This is the rear half of a tilting camera housing under a small drone's nose; it carries the pivots. Datum: the tilt axis along y, x forward, z up with the camera level, in mm.

- Front half: meets this piece at x 1.8, with an outline y ±6.5, z -5.3 to 5.9, corner radius 1.8. A tab 3.8 wide at its top runs back to x 0.
- Bearings: bores of 2.8 ending at y ±8.95. Rubber rings, 2.5 inside and 1.0 thick, sit at y ±7.4 in 4.2 seats.
- A holder's bar stands behind x -6.8, z ±1.6; the body's wall is above it at the same x.
- Tilt from level to 90° down, by hand. This piece gives the level stop.
- A flat cable 6 wide leaves rearward and must survive the tilt.
- A 6 N knock comes from the front.
- 200,000 a year.

The housing has to turn 90° in front of a fixed bar with a cable coming out of its back, and that shapes this half.

Below, the back is rounded to about 5.2 mm round the tilt axis, so it swings past the bar. Above the bar a square tail reaches back to x -6.78 and meets the body's wall when the camera is level. A slot 6.8 mm wide runs from the tail round to the underside, so the housing turns past the cable without pinching it.

The axles are 2.6 mm across and moulded on. They squeeze the 1.0 mm rings to 0.8 mm, which holds the angle. A knock puts 3 N on each, about 1.8 mm out: 5.4 / 1.73 = 3 MPa. Their ends are chamfered to take the rings.

It is an ABS moulding with 1.0 mm walls, and a notch in the top receives the front's tab.

The part in build123d (millimetres):

```python
"""Camera back."""

import functools
import math
from build123d import *

ADD, CUT, KEEP = Mode.ADD, Mode.SUBTRACT, Mode.INTERSECT
SIDES = (1, -1)  # left, right
WALL = 1.0
REAR_PIVOT = (-23.3, 18.2, 6.6)
FOLD_PLAY = 0.1
NECK_TOP = 3.6
LOW_SEAM = REAR_PIVOT[2] + NECK_TOP + FOLD_PLAY
HULL_FRONT = 24.0
CAMERA_AXIS = (30.8, 0, 11.9)
CAMERA_HALF, CAMERA_TOP, CAMERA_BOTTOM, CAMERA_R = 6.5, 5.9, 5.3, 1.8
CAMERA_SEAM = 1.8
CAMERA_TAIL = HULL_FRONT - CAMERA_AXIS[0] + 0.02
CAMERA_TAB, CAMERA_NOTCH_X = (0.0, 1.9), -0.9  # a tab of the front lies in a notch of the back: x of its end, half width
AXLE_D = 2.6
AXLE_END = 8.8
YOKE_H = CAMERA_AXIS[2] - LOW_SEAM


def cos(angle):
    return math.cos(math.radians(angle))


def tan(angle):
    return math.tan(math.radians(angle))


def outline(corners, inset=0.0, plane=Plane.XY):
    """A face through corners (x, y, radius), its edges moved inward by inset: one figure, or one for the edge after each corner."""
    n = len(corners)
    points, radii = [Vector(c[0], c[1]) for c in corners], [c[2] if len(c) > 2 else 0 for c in corners]
    insets = inset if isinstance(inset, list) else [inset] * n
    hand = math.copysign(1, sum(points[k - 1].cross(points[k]).Z for k in range(n)))
    ways = [(points[(k + 1) % n] - points[k]).normalized() for k in range(n)]
    inward = [Vector(-w.Y, w.X) * hand for w in ways]
    arcs = []
    for k in range(n):
        a, b, turn = ways[k - 1], ways[k], ways[k - 1].cross(ways[k]).Z * hand
        corner = points[k] + (b * insets[k - 1] - a * insets[k]) / turn
        radius = radii[k] and max(radii[k] - math.copysign(1, turn) * min(insets[k - 1], insets[k]), 0.15)
        half = a.get_angle(b) / 2
        arcs.append((corner - a * radius * tan(half), corner + (b - a).normalized() * radius * (1 / cos(half) - 1), corner + b * radius * tan(half), radius))
    edges = []
    for k, (start, middle, end, radius) in enumerate(arcs):
        edges += [Edge.make_three_point_arc(start, middle, end)] if radius else []
        edges.append(Edge.make_line(end, arcs[(k + 1) % n][0]))
    return plane * Face(Wire(edges))


def rectangle(x0, x1, y0, y1, radius=0):
    return [(x0, y0, radius), (x1, y0, radius), (x1, y1, radius), (x0, y1, radius)]


def drafted(corners, levels, mode=ADD, plane=Plane.XY):
    """One outline lofted through levels (height, inset)."""
    return loft([outline(corners, inset, plane.offset(z)) for z, inset in levels], ruled=True, mode=mode)


def across(corners, y0, y1, mode=ADD, inset=0.0):
    """A side view (x, z) extruded from y0 to y1."""
    return extrude(outline(corners, inset, Plane.XZ.offset(-y0)), y1 - y0, dir=(0, 1, 0), mode=mode)


def along(corners, x0, x1, mode=ADD, inset=0.0):
    """An end view (y, z) extruded from x0 to x1."""
    return extrude(outline(corners, inset, Plane.YZ.offset(x0)), x1 - x0, dir=(1, 0, 0), mode=mode)


def rod(start, way, d, length, mode=ADD):
    with Locations(Plane(start, z_dir=way)):
        Cylinder(d / 2, length, align=(Align.CENTER, Align.CENTER, Align.MIN), mode=mode)


CAMERA_SECTION = rectangle(-CAMERA_HALF, CAMERA_HALF, -CAMERA_BOTTOM, CAMERA_TOP, CAMERA_R)
CAMERA_STEP = YOKE_H  # under the tail, which meets the frame when the camera is level
CAMERA_SLOT = (-0.8, 3.4, 3.6)  # x of its end underneath, half width, z of its top in the tail


@functools.cache
def camera_back_skin(inset=0.0):
    """Round below, to swing past the yoke, with a square tail above."""
    side = [(CAMERA_SEAM + 3, -CAMERA_BOTTOM - 0.01), (-CAMERA_BOTTOM + 0.1, -CAMERA_BOTTOM + 0.02, CAMERA_BOTTOM - 0.1), (-CAMERA_BOTTOM + 0.1, CAMERA_STEP)]
    side += [(CAMERA_TAIL, CAMERA_STEP), (CAMERA_TAIL, 4.6, 1.2), (-2.5, CAMERA_TOP + 1), (CAMERA_SEAM + 3, CAMERA_TOP + 1)]
    with BuildPart() as skin:
        drafted(CAMERA_SECTION, [(CAMERA_TAIL - 1, inset + 0.12), (0, inset + 0.02 * bool(inset)), (CAMERA_SEAM + bool(inset), inset + 0.02 * (not inset))], plane=Plane.YZ)
        across(side, -9, 9, KEEP, inset)
    return skin.part


def camera_slot(mode):
    """Runs round the back from the tail to the underside, so that the housing turns past the flat cable."""
    end, half, top = CAMERA_SLOT
    return drafted(rectangle(-half, half, -CAMERA_BOTTOM - 2, top), [(CAMERA_TAIL - 2, -0.09), (end, 0)], mode, Plane.YZ)


def camera_notch(mode):
    half = CAMERA_TAB[1] + 0.1
    return along(rectangle(-half, half, CAMERA_TOP - WALL - 0.5, CAMERA_TOP + 0.5), CAMERA_NOTCH_X, CAMERA_SEAM + 0.5, mode)


with BuildPart() as back:
    add(camera_back_skin())
    for s in SIDES:
        rod((0, s * (CAMERA_HALF - 0.5), 0), (0, s, 0), AXLE_D, AXLE_END - CAMERA_HALF + 0.5)
    chamfer(back.edges().filter_by(GeomType.CIRCLE).filter_by(lambda e: abs(e.center().Y) > AXLE_END - 0.01), 0.3)
    add(camera_back_skin(WALL), mode=CUT)
    camera_slot(CUT)
    camera_notch(CUT)

result = back.part
```
